Left half of a toy robot's gearbox; 100,000 a year. It holds the fixed shafts. Datum: hip-rod axis and parting plane; (back, up), then x of the gear's end.

- 2 mm shafts: first (−32.13, 25.93) 11.8; fast (−26.70, 12.48) 11.3; slow (2.87, 24.37) 5.8; sliding clutch shaft (−11.43, 15.17), spring seat 12.8.
- 3 mm: cam (−11.43, 46.67) 3.0; hip rod (0, 0) −2.5; link rod (15.5, 0).
- Crank: 8 mm journal (0, −22), disc from x 11.3.
- Leg face: x 16.5.
- Motor (−25.25, 35.76): 24.2 mm, flats 18.3, boss 8, M2 holes ±7.5.
- Rear shell: 2.9 mm screw at x 24.5, (9.5, 75).
- Reed screw (10.76, 50.19), face x 6.8.
- Jaw rod: 2.4 × 4 mm, upright at (10, 82), x 0.2 to 2.6.
- Yoke leg: 3 mm thick, at −5.83 back, x 9.5 to 13.3.
- Bellows: 32.7 mm over its folds, centred −34 back.
- Smoke holder, the bellows' lid: 33.8 mm, 1.4 mm thick, underside 87.45 up; tab 8 mm wide to x 18.2, hub 21 mm.
- Right half: 2.2 mm screws at (13.6, 12), (13.6, 63.5), (−39.3, 0.5) and (−34.3, 66.5).
- Heater's leaves: 2.2 mm screws at (6.07, 15.17), face x 17.85, and (−4.88, 31.40), face x 19.2.
- Socket: 6 × 6 mm, 4.6 mm high, on the outer wall at (−22, 57).
- Yoke's spring: hooks on at x 19, (−5.83, 49).

Eight axes, a motor seat and several slides must keep their places to each other, so one moulding carries them all. ABS holds its size well, and the gears bring their own bearing surfaces.

Walls are 1.4 mm. Each fixed shaft is pressed, with 0.03 mm of interference, into a boss 3.2 mm larger than itself. The other half can then have loose bores and drop on. The clutch shaft gets a running bore.

The lower end narrows to x 11, which leaves the crank disc room before the leg. The hip boss reaches x 16.3, so it stands 0.2 mm off the leg and locates it.

A cradle 12 mm deep grips the motor's round and flats, with two screws through the wall. A slotted ear with two gussets takes the shell's screw. Ribs guide the yoke and the jaw rod, and half of a round pot on top houses the bellows.

CAD program (FreeCAD, mm):

```python
"""Left case. Carries the motor, the socket, the heater's leaves and the reed.
Drawn where it sits on the robot: x = 0 is the parting plane, y runs back and z up, and the hip-rod axis lies at y = -3, z = 109."""

import math
import FreeCAD as App
import Part
from FreeCAD import Vector

WALL = 1.4
DRAFT = 0.7
PLAY = 0.2  # running clearance between mouldings
MOUNT_X, MOUNT_Z, MOUNT_FACE, MOUNT_HALF = 24.5, 184, 6.5, 4.5  # the gearbox's two ears
HIP_Y = -3
HIP_Z = 109
BIG_SCREW, SMALL_SCREW = (2.9, 9.5, 5.5, 2.4, 5.6), (2.2, 6.5, 4.2, 1.8, 4.2)
SEAT = 1.6  # plastic under a screw's head
MODULE = 0.5
BORE_PLAY = 0.1
PRESS = 0.03
MOTOR_PINION, FIRST_WHEEL, PINION, COMPOUND_WHEEL, SHIFT_WHEEL, SHIFT_PINION = 12, 36, 10, 48, 52, 20
CAM_WHEEL, WALK_PINION, IDLER, CRANK_WHEEL = 96, 24, 52, 36


def polar(centre, radius, angle):
    return centre[0] + radius * math.cos(math.radians(angle)), centre[1] + radius * math.sin(math.radians(angle))


def bearing(a, b):
    return math.degrees(math.atan2(b[1] - a[1], b[0] - a[0]))


def centres(a, b):
    return MODULE * (a + b) / 2


HIP = (HIP_Y, HIP_Z)
CRANK_AT = polar(HIP, centres(IDLER, CRANK_WHEEL), 270)
SHIFT_AT = polar(HIP, centres(IDLER, WALK_PINION), 127)
CAM_RISE = 31.5
CAM_AT = polar(SHIFT_AT, CAM_RISE, 90)
SLOW_SPAN, CAM_SPAN = centres(SHIFT_PINION, COMPOUND_WHEEL), centres(PINION, CAM_WHEEL)
SLOW_AT = polar(SHIFT_AT, SLOW_SPAN, 90 - math.degrees(math.acos((SLOW_SPAN**2 + CAM_RISE**2 - CAM_SPAN**2) / (2 * SLOW_SPAN * CAM_RISE))))
FAST_AT = polar(SHIFT_AT, centres(PINION, SHIFT_WHEEL), 190)
FIRST_AT = polar(FAST_AT, centres(PINION, COMPOUND_WHEEL), 112)
MOTOR_AT = polar(FIRST_AT, centres(MOTOR_PINION, FIRST_WHEEL), 55)
FIRST_X = (5.8, 11.8)
FAST_X = (-3.7, 11.3)
SLOW_X = (-9.2, 5.8)
IDLER_X = (-8.2, -2.5)
CAM_X = (-9, 3)
CLUTCH_SEAT = 12.8
CLICK_R = 8.5
CLICK_HIGH = 1.4
CASE_HALF, CASE_TOP, ROOF, CASE_REAR, CASE_FRONT, NOSE_HALF = 15, 191, 199.5, 14.8, -46.5, 11
CASE = [(CASE_FRONT, 105.2), (CASE_REAR, 105.2), (CASE_REAR, CASE_TOP), (CASE_FRONT, CASE_TOP), (CASE_FRONT, 177.5), (-41.5, 174), (-41.5, 156), (CASE_FRONT, 150)]
NOSE = [(-36, 110), (-36, 102), (-17, 87), (-11, 75), (5, 75), (11, 82), (13, 102), (13, 110)]
CASE_SCREWS = [(10.6, 121), (10.6, 172.5), (-42.3, 109.5), (-37.3, 175.5)]
CRANK_JOURNAL = (8, 9.4)
LINK_Y = 12.5
LINK_AT, HIP_BOSS_X = (LINK_Y, HIP_Z), 16.3
MOTOR_D = 24.2
MOTOR_FLATS = 18.3
MOTOR_BOSS = (8, 2)
MOTOR_SCREW, MOTOR_HOLES = (2, 4, 4, 1.6), 7.5
SOCKET_AT = (-25, 166)
SOCKET = (4.6, 6, 6)
JAW_BASE = 13.5
JAW_LIFT = 4
SLIDE_T = 3
ROD_X = (0.2, 2.6)
ROD_Y = (5, 9)
ROD_GUIDE_TOP = 201.5
BEAM = (181, 185)
YOKE_LOW = 146
YOKE_SPRING_X = 19
YOKE_PEG_Z = 158
YOKE_PEG_D = 2.4
GUIDE_T, GUIDE_X, GUIDE_PLAY, GUIDE_BED, SHOE_T = 1.2, 9.4, 0.1, 0.2, 5.4
GUIDE_PITCH = (SHOE_T + SLIDE_T) / 2 + GUIDE_T + 2 * GUIDE_PLAY
YOKE_Y = CAM_AT[0] + GUIDE_PITCH
BELLOWS_Y = -37
POT_R = 18.5
POT_LOW = 180.5
HOLDER_TAB = 8
HOLDER_HUB = 21
HOLDER_Z = ROOF - 2 * WALL - 0.25
LEAF_L = 17.5
REED_T = 0.3
LEAVES = [(polar(SHIFT_AT, LEAF_L, angle), x) for angle, x in [(0, 17.85), (68, 19.2)]]
REED_AT, REED_X = polar(SLOW_AT, LEAF_L + CLICK_R + 1, 73), SLOW_X[1] + CLICK_HIGH / 2 + REED_T
LINK_ROD = (3, 45)
SHAFT_SEAT = (10, 14.1)  # where the left case grips a shaft


def place(axis, u, v, w):
    """The point at w along the axis and (u, v) across it."""
    return {"X": Vector(w, u, v), "Y": Vector(u, w, v), "Z": Vector(u, v, w)}[axis]


def outline(points, inset=0):
    """The polygon's corners, anticlockwise, with every side moved in by inset."""
    anticlockwise = sum(a[0] * b[1] - a[1] * b[0] for a, b in zip(points, [*points[1:], points[0]])) > 0
    points = points if anticlockwise else points[::-1]
    normals = []
    for a, b in zip(points, [*points[1:], points[0]]):
        length = math.hypot(b[0] - a[0], b[1] - a[1])
        normals.append(((a[1] - b[1]) / length, (b[0] - a[0]) / length))
    corners = []
    for i, (u, v) in enumerate(points):
        m, n = normals[i - 1], normals[i]
        reach = inset / (1 + m[0] * n[0] + m[1] * n[1])
        corners.append((u + reach * (m[0] + n[0]), v + reach * (m[1] + n[1])))
    return corners


def oblong(u0, u1, v0, v1, inset=0):
    return outline([(u0, v0), (u1, v0), (u1, v1), (u0, v1)], inset)


def prism(points, axis, start, end, taper=DRAFT):
    """The outline, drawn across the axis at start and extruded to end, narrowing by taper."""
    narrowed = outline(points, abs(end - start) * math.tan(math.radians(taper)))
    near = [place(axis, u, v, start) for u, v in points]
    far = [place(axis, u, v, end) for u, v in narrowed]
    loops = [near, far]
    for i in range(len(near)):
        loops.append([near[i - 1], near[i], far[i], far[i - 1]])
    faces = [Part.Face(Part.makePolygon(loop + [loop[0]])) for loop in loops]
    return Part.makeSolid(Part.makeShell(faces))


def post(at, diameter, axis, start, end, taper=0):
    """A round boss, pin or hole along the axis."""
    length = abs(end - start)
    base, toward = place(axis, at[0], at[1], start), place(axis, 0, 0, math.copysign(1, end - start))
    if taper:
        return Part.makeCone(diameter / 2, diameter / 2 - length * math.tan(math.radians(taper)), length, base, toward)
    return Part.makeCylinder(diameter / 2, length, base, toward)


def lead_in(at, diameter, axis, mouth, way, depth):
    """The 45 degree chamfer of a bore that starts at mouth and runs that way along the axis."""
    return post(at, diameter + 2 * depth + 0.2, axis, mouth - way * 0.1, mouth + way * (depth + 0.1), 45)


def screw_boss(at, axis, root, joint, screw):
    """A boss from the wall to the joint, and its pilot hole."""
    way, pilot = math.copysign(1, joint - root), round(0.8 * screw[0], 2)
    foot = screw[4] + 2 * abs(joint - root) * math.tan(math.radians(0.55))
    return post(at, foot, axis, root, joint, 0.55), post(at, pilot, axis, joint, joint - way * min(abs(joint - root) - 0.8, screw[1] + 6), 0.55)


def case_body(inset=0):
    """One half of the gearbox, on the +x side; its narrow nose hangs between the thighs, and the pot on top holds the bellows."""
    start = -1 if inset else 0
    pot = post((0, BELLOWS_Y), 2 * (POT_R - inset), "Z", POT_LOW - 1, ROOF + 1)
    body = prism(outline(CASE, inset), "X", start, CASE_HALF - inset)
    body = body.fuse(prism(outline(NOSE, inset), "X", start, NOSE_HALF - inset))
    body = body.fuse(pot.common(prism(oblong(BELLOWS_Y - POT_R - 2, BELLOWS_Y + POT_R + 2, POT_LOW, ROOF, inset), "X", start, POT_R + 1)))
    body = body.fuse(post(LINK_AT, LINK_ROD[0] + 0.8 + 2 * (WALL - inset), "X", start, CASE_HALF - inset, DRAFT))
    return body.removeSplitter()


def case_openings():
    """Ways for the tappet and yoke and for the smoke holder's hub and tab, and the window that forms the lip of the spring's peg."""
    slot = prism(oblong(CAM_AT[0] - SHOE_T / 2 - 0.25, YOKE_Y + SLIDE_T / 2 + 0.25, CASE_TOP - 2.5, CASE_TOP + 0.5), "X", -1, CASE_HALF - WALL, 0.5)
    tab = prism(oblong(BELLOWS_Y - HOLDER_TAB / 2 - 0.1, BELLOWS_Y + HOLDER_TAB / 2 + 0.1, HOLDER_Z - 0.05, HOLDER_Z + WALL + 0.05), "X", POT_R - 3, POT_R + 0.5, 0)
    under_peg = prism(oblong(YOKE_Y - 1.3, YOKE_Y + 1.3, YOKE_PEG_Z - YOKE_PEG_D / 2 - 1.6, YOKE_PEG_Z - YOKE_PEG_D / 2 + 0.3), "X", CASE_HALF - 2.5, YOKE_SPRING_X + 2.2, 0.5)
    return [slot, post((0, BELLOWS_Y), HOLDER_HUB + 2, "Z", ROOF - 2.5, ROOF + 0.5), tab, under_peg]


def gearbox_ear():
    """A slotted ear with two gussets, for the screw into the rear shell."""
    root, tip, front = CASE_HALF - 0.5, MOUNT_X + 3.5, MOUNT_FACE - SEAT
    lean = (MOUNT_X - root) * math.tan(math.radians(0.5))
    width = BIG_SCREW[0] + 0.3
    slot = post((MOUNT_X, MOUNT_Z), width, "Y", front - 1, MOUNT_FACE + 1)
    slot = slot.fuse(prism(oblong(MOUNT_X, MOUNT_X + 6, MOUNT_Z - width / 2, MOUNT_Z + width / 2), "Y", front - 1, MOUNT_FACE + 1, 0))
    triangle = prism(outline([(root, front - 6), (tip, front + 0.3), (root, front + 0.3)]), "Z", MOUNT_Z - 6, MOUNT_Z + 6, 0)
    ear = prism(oblong(front - lean, MOUNT_FACE + lean, MOUNT_Z - MOUNT_HALF, MOUNT_Z + MOUNT_HALF), "X", root, tip, 0.5)
    for way in (1, -1):
        gusset = prism(oblong(front - 7, front + 0.5, MOUNT_Z + way * (MOUNT_HALF - 1.3), MOUNT_Z + way * MOUNT_HALF), "X", root, tip, 0.5)
        ear = ear.fuse(gusset.common(triangle))
    return ear.cut(slot).removeSplitter()


def case_half():
    """What both halves have, drawn on the +x side. The fixed shafts are pressed into the left one, and find chamfered bores in the right."""
    wall = CASE_HALF - WALL
    shafts = [(FIRST_AT, FIRST_X[1], 2), (FAST_AT, FAST_X[1], 2), (SLOW_AT, SLOW_X[1], 2), (CAM_AT, CAM_X[1], 3), (HIP, IDLER_X[1], 3), (SHIFT_AT, CLUTCH_SEAT - PLAY, 2), (LINK_AT, 11, 3)]
    front_guide = CAM_AT[0] - SHOE_T / 2 - GUIDE_PLAY - GUIDE_T / 2
    guides = [YOKE_Y + way * (SLIDE_T / 2 + GUIDE_PLAY + GUIDE_T / 2) for way in (1, -1)]
    peg_end = YOKE_SPRING_X + 2.2
    half = case_body()
    half = half.fuse(prism(oblong(ROD_Y[0] - 1.8, ROD_Y[1] + 1.8, CASE_TOP - 1, ROD_GUIDE_TOP), "X", 0, ROD_X[1] + 1.8))  # guide of the jaw rod
    half = half.fuse([post(HIP, 6.4, "X", CASE_HALF - 0.5, HIP_BOSS_X), gearbox_ear()])
    half = half.fuse(post((YOKE_Y, YOKE_PEG_Z), YOKE_PEG_D, "X", CASE_HALF - 0.5, peg_end + 1.2, 0.5))  # anchors the yoke's spring
    half = half.fuse(prism(oblong(YOKE_Y - 0.9, YOKE_Y + 0.9, YOKE_PEG_Z - YOKE_PEG_D / 2 - 1.2, YOKE_PEG_Z), "X", peg_end, peg_end + 1.2, 0))
    half = half.cut(case_body(WALL))
    half = half.fuse(prism(oblong(guides[1], guides[0], YOKE_LOW + 2.5, CASE_TOP - 1.2), "X", wall + 0.5, wall - GUIDE_BED, 0))  # bed that the yoke's leg slides on
    half = half.cut(case_openings())
    half = half.fuse([prism(oblong(y - GUIDE_T / 2, y + GUIDE_T / 2, YOKE_LOW + 2, CASE_TOP - 1), "X", wall + 0.5, GUIDE_X, 0.5) for y in guides])  # guides of the yoke
    cheek = ROD_X[1] + 0.15
    half = half.fuse(prism(oblong(front_guide - GUIDE_T / 2 - 0.3, front_guide + GUIDE_T / 2 - 0.1, BEAM[0] + 1, CASE_TOP - 1), "X", wall + 0.5, cheek, 0.5))  # keeps the jaw rod's nose on its track
    for at, reach, diameter in shafts:
        end, floor = reach + PLAY, HIP_BOSS_X
        half = half.fuse(post(at, diameter + 3.2, "X", wall + 0.5, end, 0.55))
        mouth = diameter + BORE_PLAY
        if at != SHIFT_AT:
            floor, mouth = SHAFT_SEAT[0], diameter - PRESS
            half = half.cut(post(at, mouth, "X", HIP_BOSS_X if at in (HIP, LINK_AT) else SHAFT_SEAT[1], min(end, floor)))
        if floor > end:
            half = half.cut(post(at, diameter + BORE_PLAY, "X", floor, end, -0.55))
            mouth = diameter + BORE_PLAY + 2 * (floor - end) * math.tan(math.radians(0.55))
        half = half.cut(lead_in(at, mouth, "X", end, 1, 0.3))
    half = half.cut(post(CRANK_AT, CRANK_JOURNAL[0] + BORE_PLAY, "X", 0, NOSE_HALF))
    return half.removeSplitter()


def motor_prism(grow, start, end, taper=DRAFT):
    """The motor's round section with its two flats, grown all round and narrowing by taper."""
    y, z = MOTOR_AT
    flat = MOTOR_FLATS / 2 + grow
    barrel = post(MOTOR_AT, MOTOR_D + 2 * grow, "X", start, end, taper)
    return barrel.common(prism(oblong(y - MOTOR_D, y + MOTOR_D, z - flat, z + flat), "X", start, end, taper))


def rod_way():
    return prism(oblong(ROD_Y[0] - 0.15, ROD_Y[1] + 0.15, CASE_TOP - 2.5, ROD_GUIDE_TOP + 0.5), "X", -1, ROD_X[1] + PLAY, 0)


MOTOR_SCREWS = [(MOTOR_AT[0] + way * MOTOR_HOLES, MOTOR_AT[1]) for way in (1, -1)]

wall = CASE_HALF - WALL
case = case_half().cut(rod_way())
for way in (1, -1):
    y = CAM_AT[0] + way * (SLIDE_T / 2 + 0.05)
    case = case.fuse(prism(oblong(y, y + way * (GUIDE_T + 0.4), CAM_AT[1] + JAW_BASE + JAW_LIFT + 0.8, BEAM[0] - 0.3), "X", wall, ROD_X[0], 0.5))  # guides of the rod's nose
case = case.fuse(motor_prism(1.7, CASE_HALF - 0.5, CASE_HALF + 12))
case = case.cut(motor_prism(0.12, CASE_HALF + 12, CASE_HALF, 0.5))
case = case.cut(post(MOTOR_AT, MOTOR_BOSS[0] + 0.1, "X", wall, CASE_HALF))
case = case.cut([post(at, MOTOR_SCREW[0] + 0.3, "X", wall, CASE_HALF) for at in MOTOR_SCREWS])
(y, z), (high, long, wide) = SOCKET_AT, SOCKET
for way in (1, -1):
    corner = [(-long / 2, wide / 2 + 0.05), (long / 2 + 0.05, wide / 2 + 0.05), (long / 2 + 0.05, wide / 2 - 0.8), (long / 2 + 1.3, wide / 2 - 0.8), (long / 2 + 1.3, wide / 2 + 1.3), (-long / 2, wide / 2 + 1.3)]
    case = case.fuse(prism(outline([(y + u, z + way * v) for u, v in corner]), "X", CASE_HALF - 0.5, CASE_HALF + high - 1, 0.5))  # nest of the socket
for at, x in LEAVES:
    case = case.fuse([post(at, 5, "X", CASE_HALF - 0.5, x, 1), post(at, 4.6, "X", wall + 0.5, wall - 2.4)])
    case = case.cut(post(at, 1.7, "X", x, wall - 2.4))
fences = [polar(REED_AT, 3.9, bearing(REED_AT, SLOW_AT) + turn) for turn in (90, -90)]
case = case.fuse([post(at, 1.8, "X", wall + 0.5, REED_X - 1, 0.55) for at in fences])  # keep the reed from turning on its screw
case = case.fuse([prism(oblong(y, CASE_REAR - 0.8, z - 2, z + 2), "X", wall + 0.5, 0.05, 0.55) for y, z in CASE_SCREWS if y > 0])  # ties the rear bosses to the wall
case = case.fuse(prism(oblong(CASE_FRONT + 0.8, CASE_SCREWS[2][0] + 1.8, CASE[0][1] + 0.8, CASE_SCREWS[2][1] + 1.8), "X", wall + 0.5, 0.05, 0.55))  # and the low one to its corner
for boss, pilot in [screw_boss(at, "X", wall + 0.5, -1, SMALL_SCREW) for at in CASE_SCREWS] + [screw_boss(REED_AT, "X", wall + 1.2, REED_X, SMALL_SCREW)]:
    case = case.fuse(boss).cut(pilot)

result = case.removeSplitter()
Part.show(result)
```
